The last gear of a servo turns the horn's shaft through 180°, at up to 0.36 N m, in greased but unsealed, damp surroundings; 20,000 are made a year. Heights count from the case seam: a 4 mm bush holds it from -2.3 to 0.7, a 5 mm bearing from 8.5 to 11, over a shim chosen from 0.1 to 0.4 mm (0.2 as drawn) to leave 0.03 mm of end play, and a 12-tooth pinion, module 0.3, shifted +0.5, drives it 7.9 mm away between 3.65 and 6.65, inside a 12.8 mm wide room. Below, it takes a sensor shaft of 2.2 mm with flats 1.5 mm apart, up to 0.1; case stops begin at 6.65, 4 mm from the axis, with faces 1.4 mm off centre, to be met 95° each way; above, a horn needs the 25-tooth, 4.86 mm spline up to 15.3 with an M2 thread, and a neighbouring wheel leaves 2.96 mm of radius from 6.65 to 8.05.

Stop lug, spline and key hole have to keep their angles to each other, so they are moulded with the wheel as one piece in 42CrMo4. The thread is cut afterwards, the piece hardened, and the journals ground to 3.98 and 4.99 mm.

With 40 teeth the wheel is 12.48 mm across, about as large as the room allows. It is 2.7 mm wide, so the pinion covers it fully; 0.36 N m gives 59 N at the teeth. A dish from below thins its web to 1.3 mm.

The shoulder under the bearing is 5.5 mm across and passes the neighbouring wheel by 0.21 mm. The lug's flanks are angled to meet the stops flat at 95°. Four small ribs in the key hole bite 0.02 mm into the sensor's flats, so the reading has no play.

The model, in build123d:

```python
"""Output gear. Its origin lies on its axis at the height of the seam."""

from collections import namedtuple
from math import acos, cos, pi, radians, sin, tan
from build123d import *

DRAFT = 0.5
LEAD_IN = 0.3
DECK_TOP = 0.7
LUG_X = 1.4
Gear = namedtuple("Gear", "teeth module shift addendum dedendum backlash angle", defaults=(20,))
OUTPUT_WHEEL = Gear(40, 0.3, -0.2, 1, 1.3, 0.01)
ROOT_ROUND = 0.2  # depth of the round in each tooth gap, in modules
POINT = 0.3  # height of a drill's point, in diameters
SHIM_T = 0.2
OUTPUT_Z, OUTPUT_T = 3.7, 2.7
BEARING_Z = 8.5
BEARING_SHOULDER_D = 5.5
BUSH_L = 3
JOURNAL_D, COLLAR_D, SEAT_D = 3.98, 4.5, 4.99  # ground to run in the bush and to slide into the bearing
DISH_D, DISH_DEPTH = 9.2, 1.4  # the wheel is cored out from below
SHAFT_FOOT, SHAFT_TOP = DECK_TOP - BUSH_L + 0.2, 15.3
SHAFT_PLAY = 0.03
SPLINE, SPLINE_L = Gear(25, 0.18, 0, 1, 1.25, 0, 30), 3.2  # 25-tooth mini servo spline, 4.9 mm
HORN_THREAD, HORN_PITCH, HORN_THREAD_DEPTH = 2, 0.4, 4.5  # M2 for the horn screw
HORN_DRILL, HORN_DRILL_DEPTH, HORN_SINK_D = HORN_THREAD - HORN_PITCH, 6, 2.2
KEY_W, KEY_L, KEY_DEPTH, KEY_LEAD = 1.6, 2.3, 2.6, 0.5  # takes the flats of the sensor's shaft
KEY_RIB_D, KEY_RIB_PITCH, KEY_BITE = 0.5, 1, 0.02  # four ribs bite into those flats, so that the feedback has no play
STOP_ANGLE, STOP_R, STOP_TOP = 95, 5.4, 8  # the lug on the wheel meets the end stops flat, this far to each side
SOCKET_TIP_D = 4.35
SENSOR_FLATS = 1.5


def level(z):
    return Plane.XY.offset(z)


def tip_d(gear):
    return gear.module * (gear.teeth + 2 * gear.addendum + 2 * gear.shift)


def root_d(gear):
    return gear.module * (gear.teeth - 2 * gear.dedendum + 2 * gear.shift)


def discs(z, d, *places):
    with BuildSketch(level(z)) as plan:
        with Locations(*places):
            Circle(d / 2)
    return plan.sketch


def section(*corners):
    """Half section of a round piece, from (diameter, height) corners."""
    with BuildSketch(Plane.XZ) as half:
        Polygon(*[(d / 2, z) for d, z in corners], align=None)
    return half.sketch


def toothed(gear, z, inner_d=0, turn=0):
    """Involute outline with a tooth on +x; the flanks are arcs through three points of the involute. Roots are round, or flat at inner_d."""
    base = gear.module * gear.teeth / 2 * cos(radians(gear.angle))
    tip, root = tip_d(gear) / 2, inner_d / 2 or root_d(gear) / 2 + ROOT_ROUND * gear.module
    thick = gear.module * (pi / 2 + 2 * gear.shift * tan(radians(gear.angle))) - gear.backlash
    involute = lambda a: tan(a) - a
    half = lambda r: thick / (gear.module * gear.teeth) + involute(radians(gear.angle)) - involute(acos(min(base / r, 1)))
    start, pitch = max(root, base + 0.01), 2 * pi / gear.teeth
    at = lambda r, side, by=0: (r * cos(by + side * half(max(r, start))), r * sin(by + side * half(max(r, start))))
    with BuildLine(mode=Mode.PRIVATE) as tooth:
        for side in (-1, 1):
            ThreePointArc(at(start, side), at(0.55 * start + 0.45 * tip, side), at(tip, side))
            if start > root:
                Line(at(root, side), at(start, side))
        ThreePointArc(at(tip, -1), at(tip, 0), at(tip, 1))
        if inner_d:
            Line(at(root, 1), at(root, -1, pitch))
        else:
            ThreePointArc(at(root, 1), at(root_d(gear) / 2, 0, pitch / 2), at(root, -1, pitch))
    with BuildSketch(level(z)) as plan:
        make_face([edge.rotate(Axis.Z, turn + 360 * k / gear.teeth) for k in range(gear.teeth) for edge in tooth.edges()])
    return plan.sketch


def sunk(hole_d, z, way, x=0, y=0, size=LEAD_IN):
    """The cone of a lead-in at a hole's mouth; way is the direction into the hole."""
    return Solid.make_cone(hole_d / 2 + size, hole_d / 2, size, Plane((x, y, z), z_dir=(0, 0, way)))


SHOULDER_Z, SPLINE_Z, WHEEL_TOP = BEARING_Z - SHAFT_PLAY - SHIM_T, SHAFT_TOP - SPLINE_L, OUTPUT_Z + OUTPUT_T


def output_blank(stock=0):
    """Gear, stop lug, journals, spline and key hole in one, as moulded; stock is what the two journals are left over size."""
    spline_d, foot, seat = tip_d(SPLINE), JOURNAL_D + stock, SEAT_D + stock
    lower = (0, SHAFT_FOOT), (foot - 2 * LEAD_IN, SHAFT_FOOT), (foot, SHAFT_FOOT + LEAD_IN), (foot + stock / 2, DECK_TOP), (COLLAR_D, DECK_TOP), (COLLAR_D + 0.1, WHEEL_TOP)
    upper = (BEARING_SHOULDER_D, WHEEL_TOP), (BEARING_SHOULDER_D, SHOULDER_Z), (seat + stock / 2, SHOULDER_Z), (seat, SPLINE_Z - LEAD_IN), (spline_d + 0.04, SPLINE_Z), (0, SPLINE_Z)
    with BuildPart() as gear:
        extrude(toothed(OUTPUT_WHEEL, OUTPUT_Z), OUTPUT_T)
        extrude(discs(OUTPUT_Z, DISH_D, (0, 0)), DISH_DEPTH, mode=Mode.SUBTRACT)
        with BuildSketch(level(WHEEL_TOP)):
            past = radians(STOP_ANGLE - 90)
            flank = [(-r, (LUG_X - r * sin(past)) / cos(past)) for r in (COLLAR_D / 2, STOP_R)]
            Polygon(*flank, *[(x, -y) for x, y in reversed(flank)], align=None)
        extrude(amount=STOP_TOP - WHEEL_TOP, taper=DRAFT)
        revolve(section(*lower, *upper), Axis.Z)
        extrude(toothed(SPLINE, SPLINE_Z, SOCKET_TIP_D - 0.15), SPLINE_L)
        revolve(section((spline_d - 2 * LEAD_IN, SHAFT_TOP), (spline_d + 2 * LEAD_IN, SHAFT_TOP), (spline_d + 2 * LEAD_IN, SHAFT_TOP - 2 * LEAD_IN)), Axis.Z, mode=Mode.SUBTRACT)
        with BuildSketch(level(SHAFT_FOOT)):
            RectangleRounded(KEY_L, KEY_W, 0.3)
            with GridLocations(KEY_RIB_PITCH, SENSOR_FLATS - 2 * KEY_BITE + KEY_RIB_D, 2, 2):
                Circle(KEY_RIB_D / 2, mode=Mode.SUBTRACT)
        extrude(amount=KEY_DEPTH, mode=Mode.SUBTRACT)
        with BuildSketch(level(SHAFT_FOOT)):
            RectangleRounded(KEY_L + 0.3, KEY_W + 0.3, 0.5)
        extrude(amount=KEY_LEAD, taper=30, mode=Mode.SUBTRACT)
    return gear.part


thread_end, drill_end = SHAFT_TOP - HORN_THREAD_DEPTH, SHAFT_TOP - HORN_DRILL_DEPTH
with BuildPart() as gear:
    add(output_blank())
    revolve(section((0, SHAFT_TOP), (HORN_THREAD, SHAFT_TOP), (HORN_THREAD, thread_end), (HORN_DRILL, thread_end), (HORN_DRILL, drill_end), (0, drill_end - POINT * HORN_DRILL)), Axis.Z, mode=Mode.SUBTRACT)
    add(sunk(HORN_THREAD, SHAFT_TOP, -1, size=(HORN_SINK_D - HORN_THREAD) / 2), mode=Mode.SUBTRACT)

result = gear.part
```
